- Turns rotation into the stroke of a 500 N actuator and must hold its load unpowered.
- Datum: the shoulder that a 10 mm bore planet carrier seats on; plus is rearward.
- Forward: a Tr10 x 2 nut, 19 long. Its front face travels to -155.2, still fully engaged; its rear face must be stopped at -24.5.
- A sun gear with a 14 mm bore surrounds the screw from -22.5 to -1.
- The front tip carries a plastic guide with a 6.1 mm bore, 4 deep, held by an M3 screw. It slides in a 12 mm tube.
- Rearward: carrier to 10, keyed by a 3 x 3 x 8 key centred at 5; bearing, 10 mm bore, from 10.5 to 18.5; washer and M8 x 1 nut to 26.9. Space ends at 29.
- Stall: 2,000 N either way, 2.1 N m. Speed 340 rpm, greased.
- 1,500 needed yearly.

Tr10 x 2 has a lead angle of 4 degrees, which friction locks. I turn the screw from C45, cut the thread, and mill the keyseat 1.8 deep.

The nut's travel sets the thread. It starts 156.5 mm ahead of the shoulder, just beyond the nut's furthest position, and runs out in a relief 4 long and 7.3 across. That relief carries both load and torque: 2,000 / 41.9 = 48 MPa direct and 28 MPa in shear, or 68 combined.

Behind it the screw thickens to 13 mm. The front of this collar stops the nut at -24.5, its rear is the carrier's shoulder, and it clears the sun's bore by 0.5 all round.

The tail is a 9.99 mm seat for carrier and bearing. It ends 0.5 short of the bearing's rear face, so the nut clamps the ring and not the screw's own step. M8 x 1 follows, with a 6.6 relief: 58 MPa in pull before preload. The tip has a 6 x 4 spigot and an M3 thread for the guide.

CAD program (CadQuery, mm):

```python
"""Lead screw.

Z runs rearward from the screw's front end; the carrier's shoulder, the brief's datum, is at Z = 160.5.
Values named _AT are measured rearward from the front end of the actuator's housing tube, where that shoulder is at 178.
"""

import math
import cadquery as cq

EXTENSION = 21.3
RUN_DOWN = 1.9
SWITCH_STAGGER = RUN_DOWN + 1.1  # limit to safety switch; the two switches and the play of cam and balls take 0.75 of it
TRIP = 0.8  # the guide sleeve's travel to a limit switch
SAFETY_TRIP = TRIP + SWITCH_STAGGER
BOTTOMING = SAFETY_TRIP + RUN_DOWN + 0.8  # going in, to the screw's collar; the safety switch may open 0.65 late
SLEEVE_AT = -11
PISTON_L = 155
PISTON_AT = SLEEVE_AT - EXTENSION + TRIP
NUT_L = 19
NUT_SPIGOT_L = 16
NUT_AT = PISTON_AT + PISTON_L - NUT_SPIGOT_L
SCREW_D = 10
LEAD = 2
SCREW_CORE_D = 7.5
FLANK_ANGLE = 30
SCREW_ROOT_W = 0.7
TIP_D, TIP_L = 6, 4
TIP_THREAD_D, TIP_PITCH, TIP_THREAD_L, TIP_DRILL_L = 3, 0.5, 7.5, 9  # M3
SCREW_THREAD_END, SCREW_RELIEF_D, SCREW_RELIEF_L = 132, 7.3, 4
SCREW_COLLAR_D, SCREW_COLLAR_AT = 13, NUT_AT + NUT_L + EXTENSION - TRIP + BOTTOMING
SCREW_AT = SCREW_COLLAR_AT - SCREW_RELIEF_L - SCREW_THREAD_END
TAIL_THREAD_D, TAIL_THREAD_L, TAIL_RELIEF_D, TAIL_RELIEF_L = 8, 10, 6.6, 1.5  # M8 x 1
KEY_W = 3
KEY_L = 8
KEYSEAT_DEPTH = 1.8
KEY_AT = 183
HOUSING_AT = 146
HOUSING_L = 32
CARRIER_AT = HOUSING_AT + HOUSING_L
THRUST_BEARING = (10, 26, 8)  # 7000 A
THRUST_AT = 188.5
REAR_PIN_AT = THRUST_AT + THRUST_BEARING[2]
SCREW_SEAT_Z, SCREW_TAIL_Z = CARRIER_AT - SCREW_AT, REAR_PIN_AT - 0.5 - SCREW_AT
SCREW_L = SCREW_TAIL_Z + TAIL_THREAD_L
SCREW_OUTSIDE = [
    (TIP_D, 0, 0.3), (TIP_D, TIP_L), (SCREW_D, TIP_L, 0.5), (SCREW_D, SCREW_COLLAR_AT - SCREW_AT),
    (SCREW_COLLAR_D, SCREW_COLLAR_AT - SCREW_AT, 0.3), (SCREW_COLLAR_D, SCREW_SEAT_Z), (THRUST_BEARING[0] - 0.01, SCREW_SEAT_Z),
    (THRUST_BEARING[0] - 0.01, SCREW_TAIL_Z, 0.3), (TAIL_THREAD_D, SCREW_TAIL_Z), (TAIL_THREAD_D, SCREW_L, 0.7)]
SCREW_RELIEF = (SCREW_RELIEF_D, SCREW_THREAD_END, SCREW_RELIEF_L)
TAIL_RELIEF = (TAIL_RELIEF_D, SCREW_TAIL_Z, TAIL_RELIEF_L)


def chamfered(contour):
    """A contour's (diameter, z) points with its chamfers cut; its ends run into the faces."""
    run = [(contour[0][0] - 2, contour[0][1]), *contour, (contour[-1][0] - 2, contour[-1][1])]
    points = []
    for before, (d, z, *size), after in zip(run, run[1:], run[2:]):
        for near in (before, after) if size else ():
            share = size[0] / math.hypot((near[0] - d) / 2, near[1] - z)
            points.append((d + (near[0] - d) * share, z + (near[1] - z) * share))
        if not size:
            points.append((d, z))
    return points


def turned(profile):
    """The closed profile of (diameter, z) points, revolved about Z."""
    return cq.Workplane("XZ").polyline([(d / 2, z) for d, z in profile]).close().revolve(360, (0, 0), (0, 1))


def groove_ring(groove, mouth_d):
    root_d, start, width = groove
    return turned([(root_d, start), (root_d, start + width), (mouth_d, start + width), (mouth_d, start)])


def drilled(d, depth):
    """A blind hole from z = 0 with its 118 degree point."""
    return turned([(0, 0), (d, 0), (d, depth), (0, depth + 0.3 * d)])


def thread_turn(root_d, mouth_d, root_w):
    """One right-hand turn of a trapezoidal groove, starting on +X at z = 0."""
    mouth_w = root_w + abs(mouth_d - root_d) * math.tan(math.radians(FLANK_ANGLE / 2))
    corners = [(root_d / 2, 0, -root_w / 2), (mouth_d / 2, 0, -mouth_w / 2), (mouth_d / 2, 0, mouth_w / 2), (root_d / 2, 0, root_w / 2)]
    section = cq.Wire.makePolygon([cq.Vector(*corner) for corner in corners], close=True)
    return cq.Solid.sweep(section, [], cq.Wire.makeHelix(LEAD, LEAD, root_d / 2), isFrenet=True)


turn = thread_turn(SCREW_CORE_D, SCREW_D + 0.4, SCREW_ROOT_W)
thread = cq.Workplane().newObject(
    [turn.moved(cq.Location(cq.Vector(0, 0, z))) for z in range(LEAD, SCREW_THREAD_END + 1, LEAD)])
keyseat = (
    cq.Workplane("YZ").workplane(offset=SCREW_D / 2 - KEYSEAT_DEPTH)
    .center(0, KEY_AT - SCREW_AT)
    .slot2D(KEY_L, KEY_W, 90)
    .extrude(KEY_W)
)

screw = turned([(0, 0), *chamfered(SCREW_OUTSIDE), (0, SCREW_L)])
for relief in (SCREW_RELIEF, TAIL_RELIEF):
    screw = screw.cut(groove_ring(relief, SCREW_COLLAR_D))
result = (
    screw
    .cut(turned([(0, 0), (TIP_THREAD_D + 0.6, 0), (TIP_THREAD_D, 0.3), (TIP_THREAD_D, TIP_THREAD_L), (0, TIP_THREAD_L)]))
    .cut(drilled(TIP_THREAD_D - TIP_PITCH, TIP_DRILL_L))
    .cut(keyseat)
    .cut(thread, clean=False, tol=1e-4)
)
```
